A cabinet drawer runs on two telescopic slides, but the cabinet has only corner posts to fix them to. This part bridges the posts on each side; 40 are needed a year.

All positions run rearward from the cabinet's front face, on one level line.
- Posts: M5 threads at 30 and 920 mm. The posts' inner faces lie in one plane and are 60 mm wide.
- Slide: M4 threads, 4 mm deep, at 70 and 330 mm, on the drawer's side of this part.
- A 1.5 mm sheet wall lies flat against the other side between the posts. It is held to this part by M4 screws at 120 and 280 mm.
- From the posts' faces to the slide's back there are exactly 6 mm.
- With the drawer fully out, each side carries 80 N, centred 150 mm in front of the cabinet.

The part is a straight bridge, so flat bar is enough: 6063-T6, 6 × 40 mm, sawn to 920 mm. It laps each post by 45 mm.

The open drawer loads the slide's two screws with 148 N down at 70 mm and 68 N up at 330 mm. The largest moment in the bar is then about 9,500 N mm. Standing on edge, the bar has a section modulus of 6 × 40² / 6 = 1,600 mm³, which gives 6 MPa.

The slide's screws enter from the back and are countersunk, because the sheet wall lies flat there. An M4x10 passes the 6 mm and fills the slide's 4 mm thread. The post screws are countersunk from the drawer's side. The wall's M4 threads go straight through the bar.

The slide holes are repeated at the rear end; those stay empty.

The part in CadQuery (millimetres):

```python
"""Slide carrier. A flat bar along z from front post to rear post.

z = 0 is the bar's middle, 475 mm behind the cabinet's front face; x = 0 lies on the posts, and x points to the drawer.
"""

import cadquery as cq

SIDES = (-1, 1)
CLEAR = {2: 2.4, 2.5: 2.9, 3: 3.4, 4: 4.5, 5: 5.5, 6: 6.6, 8: 9, 12: 13}
SUNK_HEAD = 2.24  # ISO 10642, times the thread
DEPTH = 950
BEAM = 60
POST_Y = (BEAM / 2, DEPTH - BEAM / 2)
CARRIER = (6, 40, 920)
SLIDE_SCREW_Y = (70, 330)
WELL_SCREW_Y = (120, 280)

t, high, length = CARRIER
drawer_side = cq.Workplane("YZ", origin=(t, 0, 0))
post_side = cq.Workplane("ZY")

result = (
    cq.Workplane("XY")
    .box(t, high, length, centered=(False, True, True))
    .copyWorkplane(drawer_side)
    .pushPoints([(0, y - DEPTH / 2) for y in POST_Y])
    .cskHole(CLEAR[5], SUNK_HEAD * 5, 90)
    .copyWorkplane(post_side)
    .pushPoints([(s * (y - DEPTH / 2), 0) for s in SIDES for y in SLIDE_SCREW_Y])
    .cskHole(CLEAR[4], SUNK_HEAD * 4, 90)
    .copyWorkplane(post_side)
    .pushPoints([(y - DEPTH / 2, 0) for y in WELL_SCREW_Y])
    .hole(4)
)
```
